The shoulder of a robot arm is a hollow casting with a cast lid. The joint between them needs a seal to IP54.

- Reference outline, half of it, as side x, length y, corner radius from the shoulder axis: (0, −128, 400), (62, −119, 14), (79, −105, 20), (105, −36, 170), (103, 20, 12), (93, 44, 12), (80, 72, 90), (30, 103, 95). The other half mirrors it.
- The casting's flat rim lies from about 3.6 to 12.6 mm inside this line, the lid's edge from 5 to 9.5 mm.
- Four M4 screws stand at (±65, −103) and (±89, 30), in round bosses of 15 mm or more.
- The closed gap is 1 mm.
- Oil mist is present; the lid is opened for service.
- 400 a year are needed.

Rim and lid overlap in a band only 4.5 mm wide, so the seal has to follow the outline closely. I cut it from 1.2 mm NBR sheet on a steel-rule die, which costs no effort for the odd shape. Closing to 1 mm squeezes it by 17%.

The strip runs from 4.5 to 11 mm inside the reference line. It covers the lid's edge with 0.5 mm to spare outside and 1.5 mm inside, and stays on the casting's rim.

The screws stand about 9 to 10 mm inside the line, so their 4.5 mm holes would break through the strip's inner edge. Round ears of 7 mm radius close the rubber round each hole. They rest on the screw bosses and are trimmed where they would pass the outer edge.

CAD program (FreeCAD, mm):

```python
"""Lid gasket."""

import math
import FreeCAD as App
import Part
from FreeCAD import Vector

GASKET = 1.2
SHOULDER = [(-128, 0, 400), (-119, 62, 14), (-105, 79, 20), (-36, 105, 170), (20, 103, 12), (44, 93, 12), (72, 80, 90), (103, 30, 95)]
LID_EDGE = 5
LID_SCREWS = [(s * x, y) for x, y in ((65, -103), (89, 30)) for s in (1, -1)]
UP = Vector(0, 0, 1)
CLEARANCE = {3: 3.4, 4: 4.5, 5: 5.5, 6: 6.6, 8: 9, 12: 14}


def both_sides(half):
    return [*half, *((x, -y, *rest) for x, y, *rest in reversed(half) if y)]


def rounded(rows, inset):
    """A face on XY through the convex corners (x, y, radius), inset."""
    points, bends = [Vector(x, y, 0) for x, y, _ in rows], []
    for k, row in enumerate(rows):
        a = (points[k] - points[k - 1]).normalize()
        b = (points[(k + 1) % len(rows)] - points[k]).normalize()
        half, inward = a.getAngle(b) / 2, (b - a).normalize()
        r = max(row[2] - inset, 1.5)
        c = points[k] + inward * (inset / math.cos(half))
        bends.append((c - a * (r * math.tan(half)), c + inward * (r * (1 / math.cos(half) - 1)), c + b * (r * math.tan(half))))
    edges = []
    for k, (start, middle, end) in enumerate(bends):
        if (start - bends[k - 1][2]).Length > 1e-6:
            edges.append(Part.LineSegment(bends[k - 1][2], start).toShape())
        edges.append(Part.Arc(start, middle, end).toShape())
    return Part.Face(Part.Wire(edges))


def plan(half, inset=0, turn=0):
    """A symmetric outline, lying on XY."""
    face = rounded(both_sides(half), inset)
    face.rotate(Vector(0, 0, 0), UP, turn)
    return face


outline = plan(SHOULDER, LID_EDGE - 0.5, 90).extrude(UP * GASKET)
opening = plan(SHOULDER, LID_EDGE + 6, 90).extrude(UP * GASKET)
size = 4
screws = LID_SCREWS
ears = 7

# The ears stay standing in the opening
for x, y in screws:
    ear = Part.makeCylinder(ears, GASKET)
    # Seam towards the outside, clear of the opening
    ear.Placement = App.Placement(Vector(x, y, 0), App.Rotation(UP, 0 if x > 0 else 180))
    opening = opening.cut(ear)

result = outline.cut(opening)
for x, y in screws:
    result = result.cut(Part.makeCylinder(CLEARANCE[size] / 2, GASKET + 2, Vector(x, y, -1)))

Part.show(result)
```
